The headstock of a pipe-turning machine slides on two profile rails. This part seats the rail that sets the direction of travel. It lies on a steel shelf whose arm under it is 50 mm wide.

- Rail: 23 mm wide, 400 mm long, with seven M6 screws at 60 mm pitch, the first 20 mm from the end. The screws reach 7 mm below the rail. Under each of them the shelf has a hole 8 mm across and 5 mm deep, as room for the tap.
- The rail must be located sideways along its whole length. Its flank is upright for the lowest 5 mm.
- The runner blocks overhang the rail on both sides, 5.5 mm above its underside. The clamp that locks the slide rides on this rail too and hangs lower, 4.25 mm above its underside.
- Each block presses down with 10 kN or pulls up with 7 kN.
- The seat must be true after the shelf has been welded.
- One per machine, 40 a year.

The rail is only as straight as its seat, and welding would spoil a finished one. The strip is therefore welded on as raw flat bar, 31.75 x 11.1 mm, and milled once the whole carriage has been stress relieved.

Milling takes the seat down to 9 mm and leaves a shoulder 4.4 mm wide along one side. The shoulder stands 2.1 mm above the seat. That bears on the rail's upright flank and stays 3.4 mm below the passing blocks and 2.1 mm below the clamp.

Seven M6 threads go right through the 9 mm, and the tap runs out into the shelf's holes, so the screws' 7 mm of engagement is all in full thread. The strip is 400 mm long, like the rail, and leaves 9 mm of the arm free on each side for the weld. S355 gives the threads more strength than mild steel and welds as easily.

CAD program (CadQuery, mm):

```python
"""Slide datum strip. The near rail's seat; the rail is pressed against its shoulder, and gives the slide its line."""

import cadquery as cq

SLIDE_STRIP_W = 31.75
SLIDE_STRIP_T = 9
SLIDE_FLAT = 11.112
RAIL_W = 23
RAIL_PITCH = 60
RAIL_END = 20
SLIDE_HOLES = 7
LOW = (True, True, False)


def rail_length(holes):
    return (holes - 1) * RAIL_PITCH + 2 * RAIL_END


def rail_holes(holes):
    return [((k - (holes - 1) / 2) * RAIL_PITCH, 0) for k in range(holes)]


def make_slide_strip():
    """The far rail's seat, on which the rail floats until it is clocked parallel. Both seats are cut in one set-up, once the whole carriage is welded and relieved."""
    return (
        cq.Workplane("XY")
        .box(rail_length(SLIDE_HOLES), SLIDE_STRIP_W, SLIDE_STRIP_T, centered=LOW)
        .faces(">Z")
        .workplane(origin=(0, 0, SLIDE_STRIP_T))
        .pushPoints(rail_holes(SLIDE_HOLES))
        .hole(6)
    )


shoulder = (
    cq.Workplane("XY")
    .box(rail_length(SLIDE_HOLES), (SLIDE_STRIP_W - RAIL_W) / 2, SLIDE_FLAT, centered=(True, False, False))
    .translate((0, RAIL_W / 2, 0))
)

result = make_slide_strip().union(shoulder)
```
